Please design the piece that carries a motor's rotor inside a robot's leg drive. We need 80 a year.

Take z = 0 at the gear side of the housing's inner wall, with z toward the motor. The wall is 5 mm thick and bored 82 mm, with a recess of 88 mm by 1.5 mm deep on the gear side. Gears turn right in front of it, so nothing may pass z = 0.

The rotor runs in two 12 x 21 x 5 ball bearings whose outermost faces lie at z = 2.5 and z = 19.5. Its shaft ends just short of z = 0 and has a circlip in front of the first bearing, whose lugs sweep a circle of about 20 mm. The rotor's bell turns round your piece: from z = 10.5 on you have 67 mm of diameter.

The rotor weighs about 0.4 kg, turns at up to 5,200 rpm and sees 2.24 g at each running step, so about 9 N. The motor's air gap is only 0.6 mm.

Nine newtons is little; what counts is that the rotor stays central in a 0.6 mm gap. I turn the carrier from 7075 in two chuckings.

Its rim is 82.08 mm, a press of 0.08 mm in the wall's bore. A lip of 87 x 1.5 mm lies in the recess and sets the depth. From there a 2.5 mm web leads to a 27 mm boss, which reaches back to z = 19.5 and passes inside the bell with plenty of room.

Each end of the boss has a bearing seat 5 mm deep. The seats are 21.03 mm wide, which leaves a film for retaining compound, so no press squeezes these thin rings. Between them the bore narrows to 19 mm: its two shoulders hold the outer rings 7 mm apart and clear the inner rings.

On the gear side a recess of 77 mm, 2.5 mm deep, gives the circlip and the shaft's end their room behind z = 0.

The circlip can't lie flat on the first bearing: its lugs sweep 20 mm, the outer ring begins at about 18 mm, and they would rub on it. A deeper seat would take the bearing off its place at z = 2.5, so I leave the seat and ask the shaft's designer to put the circlip groove 0.3 mm nearer the gears. A shim of 12 x 16 x 0.3 mm goes between inner ring and circlip, and keeps the lugs 0.3 mm off the outer ring. The move leaves 1 mm of shaft in front of the groove, where the circlip needs 0.8 mm.

The model, in CadQuery, shows the carrier alone:

```python
"""Large bearing carrier. Here z counts from the drive's output face: the brief's z = 0 lies at z = 48.5."""

import cadquery as cq

WIDE_PRESS = 0.08
BOND = 0.03
LEAD = 0.5  # lead-in chamfer

BEARING_Z = 9
WALL, CARRIER_WEB, CARRIER_BOSS = 5, 2.5, 27  # housing's middle wall; web and boss of the bearing carrier in it
ROTOR_BEARING = (12, 21, 5)  # 6801
ROTOR_SPAN = 17

bearing = (70, 100, 13)  # crossed rollers: bore, outside, width
pocket = 26.5  # length of the gear set's ring case, which is as wide as the output bearing
dish = 82  # the bearing carrier's seat in the middle wall

bearing_end = BEARING_Z + bearing[2]
wall_z = bearing_end + pocket
rotor_bearing_z = wall_z + WALL - CARRIER_WEB

seat, width, z = ROTOR_BEARING[1] + BOND, ROTOR_BEARING[2], rotor_bearing_z
web_end, boss_end = z + CARRIER_WEB, z + ROTOR_SPAN
rim_r, boss_r, seat_r = (dish + WIDE_PRESS) / 2, CARRIER_BOSS / 2, seat / 2

# The half section: (radius, z)
carrier = (
    cq.Workplane("XZ")
    .polyline([
        ((dish - 5) / 2, wall_z), ((dish + 5) / 2, wall_z), ((dish + 5) / 2, wall_z + 1.5), (rim_r, wall_z + 1.5),
        (rim_r, web_end - 0.3), (rim_r - 0.3, web_end),
        (boss_r, web_end), (boss_r, boss_end - LEAD), (boss_r - LEAD, boss_end),
        (seat_r + 0.3, boss_end), (seat_r, boss_end - 0.3), (seat_r, boss_end - width),
        (19 / 2, boss_end - width), (19 / 2, z + width), (seat_r, z + width),
        (seat_r, z + 0.3), (seat_r + 0.3, z), ((dish - 5) / 2, z),
    ])
    .close()
    .revolve(360, (0, 0), (0, 1))
)

result = carrier
```
